A flat rear cover, 580 mm wide and 396 mm high, must seal against a welded tube frame to IP44 and come off for service. The datum is the middle of the cover's lower edge. The frame offers 40 mm wide faces at both sides, a lower face up to 36 mm and an upper one from 356 mm. M6 screws stand at y ±270 at heights of 76, 196 and 316 mm, and at y ±120 at 16 and 376 mm. A hitch plate, 160 mm wide and 10 mm thick, comes out through the cover just above the lower face, from 36 to 46 mm, with 1 mm of gap all round. Fittings on the cover begin 64 mm up and reach 237 mm from the middle. This seal is needed 20 times a year.

A welded frame is never quite flat, so the seal must take up unevenness under light screw force. Closed-cell foam does that and soaks up no water. I choose 2 mm, squeezed by 0.6 mm, which leaves a 1.4 mm joint. It is self-adhesive and stays on the cover when that comes off.

At the sides and the top it covers the full 40 mm of the frame's faces, so the screw holes lie well inside the sealed band. The lower side is 56 mm deep, because it must also pass above the hitch plate, where 12 mm of foam remains. With a slot of the plate's own 160 × 10 mm, the foam would cover the gap in the cover but at best just touch the plate. The frame's face ends at 36 mm, so nothing squeezes the foam round the plate, and such a slot would not seal to IP44. I therefore cut the slot to 156 × 6 mm about the same middle: its edges press on the plate by 2 mm all round, and still by 1 mm where the plate stands against one side of the cover's gap.

Cutting on the laser needs no die, which suits 20 a year.

The model, in CadQuery:

```python
"""Rear gasket. x runs across the cover (the brief's y) and y runs up; the cover's lower edge lies at y = 184."""

import cadquery as cq

LEFT, RIGHT = -1, 1
SIDES = (LEFT, RIGHT)
CLEAR = {3: 3.4, 4: 4.5, 5: 5.5, 6: 6.6, 8: 9, 10: 11, 12: 13.5, 16: 17.5}  # clearance holes
TUBE = 40
CHASSIS_Y = 290
CHASSIS_Z = (180, 580)
RAIL_Y = CHASSIS_Y - TUBE / 2
LOW_Z, HIGH_Z = CHASSIS_Z[0] + TUBE / 2, CHASSIS_Z[1] - TUBE / 2
FLOOR_Z, ROOF_Z = CHASSIS_Z[0] + TUBE, CHASSIS_Z[1] - TUBE
MID_Z = sum(CHASSIS_Z) / 2
POST_SCREWS_Z = (MID_Z - 120, MID_Z, MID_Z + 120)
END_SCREW_Y = 120
GASKET_T = 2
SLOT_PRESS = 2  # the foam's slot is smaller than the hitch plate by this much on every side, so that its edges press on the plate
END_COVER_Z = (CHASSIS_Z[0] + 4, CHASSIS_Z[1])
JAW_T = 10
END_SCREWS = [(s * RAIL_Y, z) for s in SIDES for z in POST_SCREWS_Z] + [(s * END_SCREW_Y, z) for s in SIDES for z in (LOW_Z, HIGH_Z)]

CROSS_L = 2 * (CHASSIS_Y - TUBE)
JAW_W = 160


def rounded_plate(y, wide, high, radius):
    """A plate of the gasket's thickness with rounded corners, centred at that height."""
    return (
        cq.Workplane("XY")
        .moveTo(0, y)
        .rect(wide, high)
        .extrude(GASKET_T)
        .edges("|Z")
        .fillet(radius)
    )


screw_holes = cq.Workplane("XY").pushPoints(END_SCREWS).circle(CLEAR[6] / 2).extrude(GASKET_T)

hitch_slot = (
    cq.Workplane("XY")
    .moveTo(0, FLOOR_Z + JAW_T / 2)
    .rect(JAW_W - 2 * SLOT_PRESS, JAW_T - 2 * SLOT_PRESS)
    .extrude(GASKET_T)
)

low = FLOOR_Z + 2 * JAW_T
window = rounded_plate((low + ROOF_Z) / 2, CROSS_L, ROOF_Z - low, 4)

gasket = (
    rounded_plate(sum(END_COVER_Z) / 2, 2 * CHASSIS_Y, END_COVER_Z[1] - END_COVER_Z[0], 5)
    .cut(screw_holes)
    .cut(hitch_slot)
    .cut(window)
)

result = gasket
```
